We need 200,000 staples a year for an outdoor hasp, each taking a padlock shackle of 6 to 10 mm above the closed strap. Heights count from the frame's face: the staple stands in a 2 mm plate with two 6.2 mm holes 25 mm apart, countersunk at 90° to 8.4 mm on the frame side, and the strap, whose slot is 36 mm long and 8.5 mm wide, has its top at 4.9 mm over the plate's centre. A pull of 500 N straight off the frame must leave no set, and nothing may stand out below the plate.

The plate's holes set the wire and the shackle sets the height. I use 6 mm 304 wire, which drops into the 6.2 mm holes and has 1.25 mm to spare at each side of the slot.

One bend of 12.5 mm centre-line radius joins two straight legs, so a wire former makes it round a single mandrel. At 28.5 mm high, the eye is 19 mm wide and leaves 17.6 mm above the strap, enough to thread the bend of a 10 mm shackle.

Each leg is upset on both sides of the plate. Above, it flares to a 6.8 mm shoulder; below, it fills the countersink as a flush head 1.1 mm deep. At 500 N the two heads see 500 / (2 × π × 6.2 × 1.1) = 12 MPa of shear. Even taken as a straight beam between the legs, the crown sees only 500 × 25 / 4 / 21.2 = 147 MPa.

The part in CadQuery (millimetres):

```python
"""Staple. Origin on the frame's face, midway between the legs. The eye takes a padlock shackle of up to 14 mm.
With straight ends that stand so far below the plate, it is the staple before riveting."""

import cadquery as cq

SHEET = 2  # thickness of the staple plate
LEAD_IN = 0.5  # chamfer on the staple's legs before riveting
WIRE_D, LEG_PITCH, STAPLE_H = 6, 25, 28.5
FOOT_D, FOOT_H = 6.8, 2  # each leg flares to a shoulder on the plate
LEG_HOLE_D, RIVET_D = 6.2, 8.4  # the legs fill their holes and end in flush 90 degree rivet heads
RIVET_H = (RIVET_D - LEG_HOLE_D) / 2
CROWN_Z = STAPLE_H - (WIRE_D + LEG_PITCH) / 2  # centre of the staple's bend
straight_ends = 0

if straight_ends:
    leg = (
        cq.Workplane("XY", origin=(0, LEG_PITCH / 2, -straight_ends))
        .circle(WIRE_D / 2)
        .extrude(CROWN_Z + straight_ends)
        .faces("<Z")
        .chamfer(LEAD_IN)
    )
else:
    leg = (
        cq.Workplane("XZ", origin=(0, LEG_PITCH / 2, 0))
        .polyline([
            (0, 0), (RIVET_D / 2, 0), (LEG_HOLE_D / 2, RIVET_H), (LEG_HOLE_D / 2, SHEET),
            (FOOT_D / 2, SHEET), (WIRE_D / 2, SHEET + FOOT_H), (WIRE_D / 2, CROWN_Z), (0, CROWN_Z),
        ])
        .close()
        .revolve(360, (0, 0), (0, 1))
    )

bend = (
    cq.Workplane("XY", origin=(0, LEG_PITCH / 2, CROWN_Z))
    .circle(WIRE_D / 2)
    .revolve(180, (0, -LEG_PITCH / 2), (1, -LEG_PITCH / 2))
)

staple = leg.mirror("XZ", union=True).union(bend)

result = staple
```
